Six keys on an outdoor control panel have to press six switches on the board below without letting rain in. Datum: the display's centre on the board's upper face; y away from the operator, z up.

The keys are at (-42, -38), (-14, -38), (14, -38), (42, -38), (59, 5) and (69, -13). The switches under them end at z = 5. The panel's underside slopes by 2.5 degrees: it lies at z = 8.0 over the front row and at 9.9 over the key at (59, 5). The panel is 2.5 mm thick, and its key holes are 14.6 by 12.6 mm with rounded corners. The display fills x = ±46, y = ±22. Posts of 6.2 mm stand at (0, -53), (±72, -46) and (±78, 24). The board ends at x = ±86.

It will be bonded under the panel. 10,000 sets a year.

One rubber mat with all six keys on it leaves only one joint for water to try, the bond round its edge. Since it has to be bonded, it is pressed from chloroprene, which takes adhesive; silicone hardly does.

The mat is L-shaped: a strip 22 mm wide under the front row, and a wider patch at the right for the other two keys. It stays 3 mm from the display, and a slanted corner takes it past the post at (72, -46). Its top follows the panel's slope so that it lies flat for bonding. A 1.5 mm wall round the edge stands on the board and props the mat.

The roof is 1 mm thick. It has to flex all round each key: 3.5 mm of it in front of and behind the front keys, but barely 1.5 mm to the left of the key at (59, 5), which will press harder than the rest. So the adhesive goes only over the wall round the edge, in an unbroken line. The keys are 14 by 12 mm, clear their holes by 0.3 and stand 0.5 mm above the panel. Under each, a 4 mm peg ends at z = 5.3. The pegs differ in length to make up for the slope, so every key has the same 0.3 mm of free travel.

The part in CadQuery (millimetres):

```python
"""Keypad, drawn where it sits in the whole product: the brief's datum is at (0, -217, 207.1). The pod is the housing whose top is the panel."""

import math
import cadquery as cq

DRAFT = 1
SKIN = 2.5
POD_Z = 221.5
POD_TOP = (216, 114, 38, 0, -222)
POD_REAR, POD_SLOPE = POD_TOP[4] + POD_TOP[1] / 2, 2.5  # the top falls from POD_Z at its rear edge
KEYS, KEY_W, KEY_L = [(-42, -255), (-14, -255), (14, -255), (42, -255), (59, -212), (69, -230)], 14, 12
PANEL_Z = 205.5
BOARD_T = 1.6


def rise(run, degrees):
    return run * math.tan(math.radians(degrees))


def pod_top(y):
    return POD_Z - rise(POD_REAR - y, POD_SLOPE)


def pad(outline, start, end, x=0, y=0):
    """Extrudes an outline from one level up to another; it narrows on the way by the draft."""
    return cq.Workplane("XY", origin=(x, y, start)).placeSketch(outline).extrude(end - start, taper=DRAFT)


def over_pod(depth):
    """All that lies above a level under the pod's top."""
    return (
        cq.Workplane("XY", origin=(*POD_TOP[3:], POD_Z - depth))
        .box(300, 200, 20 + depth, centered=(True, True, False))
        .rotate((0, POD_REAR, POD_Z), (1, POD_REAR, POD_Z), POD_SLOPE)
    )


board = PANEL_Z + BOARD_T
mat = [(-53, -266), (60, -266), (80, -240), (80, -202), (49, -202), (49, -244), (-53, -244)]
mat_outline = cq.Sketch().polygon([*mat, mat[0]]).vertices().fillet(3).reset()
mat_inside = (
    cq.Sketch()
    .polygon([*mat, mat[0]])
    .vertices()
    .fillet(3)
    .reset()
    .wires()
    .offset(-1.5, mode="i")
    .reset()
)
key_outline = cq.Sketch().rect(KEY_W, KEY_L).vertices().fillet(5).reset()

keypad = pad(mat_outline, board, POD_Z).cut(over_pod(SKIN))
keypad = keypad.cut(pad(mat_inside, board, POD_Z).cut(over_pod(SKIN + 1)))
for x, y in KEYS:
    under = pod_top(y) - SKIN - 0.5
    key = pad(key_outline, under, POD_Z + 2, x, y).cut(over_pod(-0.5))
    length = under - (board + 5.3)
    peg = cq.Solid.makeCone(2, 2 - rise(length, 0.6), length, cq.Vector(x, y, under), cq.Vector(0, 0, -1))
    keypad = keypad.union(key).union(cq.Workplane(obj=peg))

result = keypad
```
